- Closes the wiring groove on the outside of an aluminium gimbal arm, so that the wires can't come out.
- Datum: the motor axis at one end of the arm; lengths run along the arm.
- Arm face: flat, 15 mm wide.
- Two countersunk M2 screws hold the arm to the motor beside the groove's near end. Their recesses are 4 mm across, 3.1 mm along the arm and 5.4 mm to each side of its middle; the heads lie just below the face.
- Groove: 8 mm wide with round ends, from 3.8 to 31.8 mm.
- Near its far end the groove runs into a slot 3.2 mm wide. This stays open through an inside corner of 2.5 mm radius and up a wall at 34.8 mm, which is 3.0 mm high.
- A camera turns in front of the arm; about 2.8 mm over the face is free.
- It has to come off for wiring repairs.
- Dry outdoor use; no load but the wires' own spring.
- Make 5,000 a year.

Only the wires' spring pushes on this cover, and it has to follow an inside corner. A strip of 0.5 mm chloroprene rubber does that: it is die-cut flat, stuck on with adhesive and bent into the corner by hand. A metal lid would need forming and screws. The strip can be peeled off to reach the wires.

It is 11 mm wide, which leaves 1.5 mm of sticking face on each side of the groove and 2 mm of bare arm beyond. The end near the motor is round, like the groove's, and starts at 2.3 mm, so the margin there is 1.5 mm too, except beside the two screws. There the strip's edge laps 0.4 mm over their recesses and 1.1 mm of it sticks, which is enough against the wires' spring. Peel this end back before undoing the screws.

At the other end the strip runs through the corner and 3.0 mm up the wall, because the wires' slot is open all that way. It uses 0.5 mm of the free space in front of the arm.

The part in FreeCAD (millimetres):

```python
"""Roll arm pad."""

import math

import FreeCAD as App
import Part
from FreeCAD import Vector

ROLL_OUT = 36.5  # arm's motor side (z = 0) from the axis on which the camera turns
PITCH_OUT = 19  # face of the camera's motor from the motor axis at y = 0
PLATE_Z = 15.8
TOP_Z = 26.4
END_Y = 29.8
ARM_T = 3.7
ARM_BLEND = 2.5
FOOT_L = TOP_Z - PLATE_Z
ROLL_ARM = (PITCH_OUT + PLATE_Z, END_Y - ROLL_OUT)
GROOVE_Y = 7.8
PAD_W, PAD_T = 11, 0.5


def slot_along(y0, y1, width):
    """A slot on the y axis between the middles of its round ends."""
    r = width / 2
    edges = [
        Part.LineSegment(Vector(r, y0, 0), Vector(r, y1, 0)),
        Part.Arc(Vector(r, y1, 0), Vector(0, y1 + r, 0), Vector(-r, y1, 0)),
        Part.LineSegment(Vector(-r, y1, 0), Vector(-r, y0, 0)),
        Part.Arc(Vector(-r, y0, 0), Vector(0, y0 - r, 0), Vector(r, y0, 0)),
    ]
    return Part.Face(Part.Wire([e.toShape() for e in edges]))


def make_arm_pad(reach, sole):
    """Stuck over the groove, round the corner and up the wall.

    The motor axis is at y = 0. The arm's outer face lies at z = -ARM_T and looks toward -z, and the wall runs that way to z = sole.
    """
    x = -PAD_W
    # both blends turn about the same centre
    cy, cz = reach - ARM_BLEND, -ARM_T - ARM_BLEND
    r_in = ARM_BLEND - PAD_T
    d_out = ARM_BLEND * math.sqrt(0.5)
    d_in = r_in * math.sqrt(0.5)

    start = Vector(x, 0, -ARM_T)
    low = Vector(x, 0, -ARM_T - PAD_T)
    in_a = Vector(x, cy, cz + r_in)
    in_b = Vector(x, cy + r_in, cz)
    foot_in = Vector(x, reach - PAD_T, sole)
    foot_out = Vector(x, reach, sole)
    out_a = Vector(x, reach, cz)
    out_b = Vector(x, cy, -ARM_T)
    edges = [
        Part.LineSegment(start, low),
        Part.LineSegment(low, in_a),
        Part.Arc(in_a, Vector(x, cy + d_in, cz + d_in), in_b),
        Part.LineSegment(in_b, foot_in),
        Part.LineSegment(foot_in, foot_out),
        Part.LineSegment(foot_out, out_a),
        Part.Arc(out_a, Vector(x, cy + d_out, cz + d_out), out_b),
        Part.LineSegment(out_b, start),
    ]
    side = Part.Face(Part.Wire([e.toShape() for e in edges]))
    pad = side.extrude(Vector(2 * PAD_W, 0, 0))

    slot = slot_along(GROOVE_Y, 2 * reach, PAD_W)
    slot.translate(Vector(0, 0, -FOOT_L))
    return pad.common(slot.extrude(Vector(0, 0, 2 * FOOT_L))).removeSplitter()


result = make_arm_pad(*ROLL_ARM)
Part.show(result)
```
